- Standing half of the foot pivot of a prop strut. The other half swings with the strut's socket.
- Datum: the pivot axis, and the plane where the halves rub, which is also the strut's middle.
- Seat: a flat block 24 mm below the axis. Two M5 screws come up through it, 8 mm from the rubbing plane and 12 mm apart.
- Pivot: shoulder screw, shoulder 8 mm diameter and 10 mm long, head 13 x 5.5 mm. It goes in from this half and threads into the other. A wave washer, 16 mm outside and 0.5 mm high when fitted, lies under its head.
- With the strut drawn out, the socket must stay at whatever angle it is left.
- The socket's flat end passes 24 mm from the axis, through 60 degrees one way and 30 the other.
- Load: 600 N through the rubbing plane, up or down, within 25 degrees of vertical. Indoors, 25 a year.

Friction has to hold the empty socket, so the washer must press the two halves together. The bore is therefore 9.5 mm long against a 10 mm shoulder: the screw bottoms in the other half and leaves the washer its 0.5 mm. A 16.5 mm recess, 6.5 mm deep, takes washer and head below the outer face.

The lug is 16 mm thick, which puts the M5 threads in its middle. Its top is rounded to 18 mm radius, so the socket's end clears it by 6 mm at any angle.

The load acts at one face. An upward pull of 600 N tips the lug about its far edge, 16 mm away, with the screws at 8 mm. They share 1,200 N, 600 N each, and the lean adds about 200 N to one; that is light for M5 in threads 13.5 mm deep. Pressure in the bore is 600 / (8 x 9.5) = 8 MPa.

6061-T6, milled in two set-ups, with the bore reamed to 8 mm.

CAD program (build123d, mm):

```python
"""Pivot lug. Half of the strut's foot pivot. A wave washer presses the halves together at x = 0, so that the empty socket stays where it is left."""

from build123d import *

X, Y, Z = Vector(1, 0, 0), Vector(0, 1, 0), Vector(0, 0, 1)
CUT = Mode.SUBTRACT
PITCH = {2: 0.4, 3: 0.5, 4: 0.7, 5: 0.8, 6: 1, 8: 1.25, 10: 1.5, 12: 1.75}
LEAD_IN = 0.5
REAMER_ROOM = 0.5
WAVE_GAP = 0.5
LUG_H = 24
LUG_R = 18
LUG_T = 16
LUG_PITCH = 12
PIVOT_SHOULDER = (8, 10)


def outline(corners):
    """A polygon through corners (u, v); a third number rounds that corner."""
    turning = sum(a[0] * b[1] - a[1] * b[0] for a, b in zip(corners, [*corners[1:], corners[0]]))
    with BuildSketch() as sketch:
        Polygon(*[c[:2] for c in corners][:: 1 if turning > 0 else -1], align=None)
        for u, v, radius in (c for c in corners if len(c) > 2 and c[2]):
            fillet(sketch.vertices().sort_by_distance((u, v, 0))[0], radius)
    return sketch.sketch


def rectangle(u, v, radius=0):
    """The corners of a rectangle over the spans u and v."""
    return [(u[0], v[0], radius), (u[1], v[0], radius), (u[1], v[1], radius), (u[0], v[1], radius)]


def about(size, middle=0):
    return middle - size / 2, middle + size / 2


def prism(axis, span, shape, mode=Mode.ADD):
    """A sketch or corners extruded over span: along X it is drawn in (y, z), along Y in (x, z), along Z in (x, y)."""
    plane = Plane.YZ if axis is X else Plane.XZ if axis is Y else Plane.XY
    sketch = outline(shape) if isinstance(shape, list) else shape
    extrude(Pos(axis * min(span)) * (plane * sketch), amount=abs(span[1] - span[0]), dir=axis, mode=mode)


def hole(points, way, d, depth, pitch=0, fit=False, flat=False, sink=0, counter=None):
    """Holes from points along way. pitch: tapped, with a run-out; fit: reamed or bored, with a lead-in;
    flat: with a flat floor; sink: the countersink's diameter; counter: the counterbore's diameter and depth."""
    r = d / 2
    mouth = sink / 2 if sink else r + LEAD_IN * fit
    corners = [(0, 0), (counter[0] / 2, 0), (counter[0] / 2, counter[1]), (r, counter[1])] if counter else [(0, 0), (mouth, 0)] + [(r, mouth - r)] * (mouth > r)
    under, run_out = (pitch / 2, 3 * pitch) if pitch else (0.1, REAMER_ROOM) if fit and not flat else (0, 0)
    corners += [(r, depth), *[(r - under, depth), (r - under, depth + run_out)] * bool(run_out), (0, depth + run_out)]
    cutter = revolve(Plane.XZ * outline(corners), Axis.Z, mode=Mode.PRIVATE)
    with Locations(*[Plane(point, z_dir=way) for point in points]):
        add(cutter, mode=CUT)


def tapped(points, way, m, depth):
    hole(points, way, m, depth, pitch=PITCH[m])


threaded = False

with BuildSketch() as side:
    Circle(LUG_R)
    add(outline(rectangle(about(2 * LUG_R), (-LUG_H, 0))))
with BuildPart() as lug:
    prism(X, (0, LUG_T), side.sketch)
    tapped([(LUG_T / 2, y, -LUG_H) for y in about(LUG_PITCH)], Z, 5, 13.5)
    if threaded:
        tapped([(0, 0, 0)], X, 6, LUG_T)
    else:
        hole([(0, 0, 0)], X, PIVOT_SHOULDER[0], LUG_T, fit=True)
        hole([(LUG_T, 0, 0)], -X, 16.5, LUG_T - PIVOT_SHOULDER[1] + WAVE_GAP, flat=True)

result = lug.part
```
